Two arc magnets are glued inside a motor's can. This part presses them home while the glue sets, and holds them if it fails later.
- Sizes are from the motor's axis. The can's bore has radius 36.1, its outside 38.1.
- The magnets' facing edges are flat, parallel and 25 mm apart, 42 mm high, between radius 27 and 36.05.
- The armature turns inside at radius 26.4.
- An M4 bolt runs lengthwise through the middle of the gap at radius 29.5.
- A 3 mm rivet goes through the can's wall at the middle of the gap and of the magnets' height. Its inner head is 5.2 across and 1.8 high.
- -30 to +60 °C outside, hotter within; damp air.
- Two gaps a motor: 200,000 a year.

A solid wedge would need the gap to be exact, so I use a spring: a channel of 0.8 mm C45 strip, 40 mm high, whose legs press on both magnets. It is 25.2 mm across for a 25 mm gap, and the legs are bent 4 degrees short of square so that they push outward. The model draws them square; made so, they would barely grip. The 4 degrees set each tip 0.6 mm further out, and each leg then presses on its magnet with about 190 N.

The strip is pierced, dimpled and bent soft, then hardened to 44 HRC and phosphated black against rust. The inside bend radius is 4.8 mm, six thicknesses. Soft strip would bend far tighter without cracking, but the corners would then strike the can's round wall, which they now clear by less than 0.05 mm.

The legs are 10.8 mm deep. Their tips end about 0.7 mm short of the armature.

The back is flat and the can is round, so a dimple 0.65 mm deep brings a flat seat out to the wall. It also sinks the rivet's inner head, which stays 1.8 mm clear of the bolt.

The model, in OpenSCAD:

```openscad
// Magnet keeper. A sprung channel between the magnets; its back lies on z = 0, its rivet dimple points down.

$fn = 96;

RIVET_HOLE = 3.1;
MAGNET_GAP = 25;
KEEPER_T = 0.8;
KEEPER_H = 40;
KEEPER_BEND = 4.8;
KEEPER_LEG = 10.8;
DIMPLE_D = 7;
DIMPLE_H = 0.65;
KEEPER_W = MAGNET_GAP + 0.2;

eps = 0.01;

// Block along y, standing on z = 0, with its two lower edges rounded
module bent_block(width, length, height, bend) {
    step = 360 / $fn;
    rotate([90, 0, 0])
        linear_extrude(length, center = true)
            polygon([
                for (a = [180 : step : 270])
                    [-width / 2 + bend + bend * cos(a), bend + bend * sin(a)],
                for (a = [270 : step : 360])
                    [width / 2 - bend + bend * cos(a), bend + bend * sin(a)],
                [width / 2, height],
                [-width / 2, height]
            ]);
}

module channel() {
    translate([0, 0, KEEPER_T])
        bent_block(KEEPER_W - 2 * KEEPER_T, KEEPER_H + 2 * eps, KEEPER_LEG, KEEPER_BEND);
}

// The 45 degree cone runs on by eps above z = 0
module dimple() {
    translate([0, 0, -DIMPLE_H])
        cylinder(h = DIMPLE_H + eps, r1 = DIMPLE_D / 2, r2 = DIMPLE_D / 2 + DIMPLE_H + eps);
}

module keeper() {
    difference() {
        union() {
            difference() {
                bent_block(KEEPER_W, KEEPER_H, KEEPER_LEG, KEEPER_BEND + KEEPER_T);
                channel();
            }
            dimple();
        }
        translate([0, 0, KEEPER_T])
            dimple();
        translate([0, 0, -DIMPLE_H - eps])
            cylinder(h = DIMPLE_H + KEEPER_T + 2 * eps, d = RIVET_HOLE);
    }
}

keeper();
```
